A control cabinet of about 70 kg stands on two arms beside a column. Design the tie that holds its upper part to the column's post.

Datum: the middle of the post web's outer face, x toward the work, y outward. The post's flanges have their inside faces at x = ±120 and reach out to y = 55. The web offers two M10 threads, level with each other, at x = −50 and x = 85. The cabinet's 5 mm steel carrier is parallel to the web at y = 343, from x = −753 to −118, and the tie may be welded to it.

A 22 mm cable rises at (0, 47) and needs guiding; its slit rubber bush fits a 34 mm hole in 5 mm plate. The cabinet's weight pulls outward with about 200 N. Twelve a year.

The pull is only 200 N, so the shape follows the neighbours. The bush asks for 5 mm plate and the carrier is 5 mm too, so the stay is cut from 5 mm S355 and folded once, with an inside radius of 8 mm.

Its upright flange lies on the web. It is 175 mm wide, from x = −70 to 105, which fits between the post's flanges, and 80 mm high, with two 11 mm holes 60 mm above the underside.

The level part runs out past the flanges and widens only at y = 70, 15 mm clear of them. Then it slants back to the cabinet and ends 80 mm wide, from x = −330 to −250, against the carrier, where it is welded. A 60 mm radius eases its inner bend. The 34 mm hole for the cable's bush lies near the web, where the stay is 175 mm wide.

CAD program (CadQuery, mm):

```python
"""Carrier stay. Its flange lies on the web, and its end is welded to the carrier.

x is as in the brief, but the web's outer face lies at y = -315 and outward is -y; z = 0 is the stay's underside.
"""

import cadquery as cq

EDGE = 0.4  # cut edges that a hand meets are dressed by so much with a flap disc before blasting
POST_Y = 310
FLANGE_W = 120
WEB_T = 10
POST_OUT = POST_Y + FLANGE_W / 2
WEB_OUT = POST_Y + WEB_T / 2
TRUNK_D = 22
BUSHES = {"Trunk bush": (34, TRUNK_D, 5)}
CABINET_AT = (-418, -663, 828)
CARRIER_T = 5
CARRIER_BEND = 8
STAY_Z, STAY_BOLTS, STAY_X, STAY_END, STAY_HOLE = 960, [(-50, 1020), (85, 1020)], (-70, 105), (-330, -250), (0, -362)  # the underside's height above the floor, the bolts as (x, height above the floor), the flange's and the end's reach in x, and the cable's hole
CLEAR = {3: 3.4, 4: 4.5, 5: 5.5, 6: 6.6, 8: 9, 10: 11, 12: 13.5, 16: 17.5, 20: 22}

t, (left, right), neck, end = CARRIER_T, STAY_X, -POST_OUT - 15, CABINET_AT[1] + CARRIER_T
top = STAY_BOLTS[0][1] - STAY_Z + 20
bend = CARRIER_BEND + t  # the bend's outside radius


def dressed(e):
    """Whether an edge lies between a cut face and a skin, and not across the thickness or along the bend."""
    c = e.Center()
    across = e.Length() < t + 0.01
    along_bend = e.geomType() == "LINE" and c.y > -WEB_OUT - bend - 1 and c.z < bend + 1
    return not across and not along_bend


flange = (
    cq.Workplane("YZ", origin=(left, 0, 0))
    .moveTo(neck, 0)
    .lineTo(-WEB_OUT - bend, 0)
    .tangentArcPoint((-WEB_OUT, bend), relative=False)
    .lineTo(-WEB_OUT, top)
    .lineTo(-WEB_OUT - t, top)
    .lineTo(-WEB_OUT - t, bend)
    .tangentArcPoint((-WEB_OUT - bend, t), relative=False)
    .lineTo(neck, t)
    .close()
    .extrude(right - left)
)

arm = (
    cq.Workplane("XY")
    .polyline([(right, neck), (left - 40, neck), (STAY_END[0], end), (STAY_END[1], end), (left + 10, neck - 55)])
    .close()
    .extrude(t)
    .edges("|Z")
    .edges(cq.selectors.NearestToPointSelector((left + 10, neck - 55, t / 2)))
    .fillet(60)
)

stay = flange.union(arm).edges().filter(dressed).chamfer(EDGE)

cable_hole = cq.Workplane("XY").pushPoints([STAY_HOLE]).circle(BUSHES["Trunk bush"][0] / 2).extrude(t)
bolt_holes = (
    cq.Workplane("XZ", origin=(0, -WEB_OUT, -STAY_Z))
    .pushPoints(STAY_BOLTS)
    .circle(CLEAR[10] / 2)
    .extrude(t)
)

result = stay.cut(cable_hole).cut(bolt_holes)
```
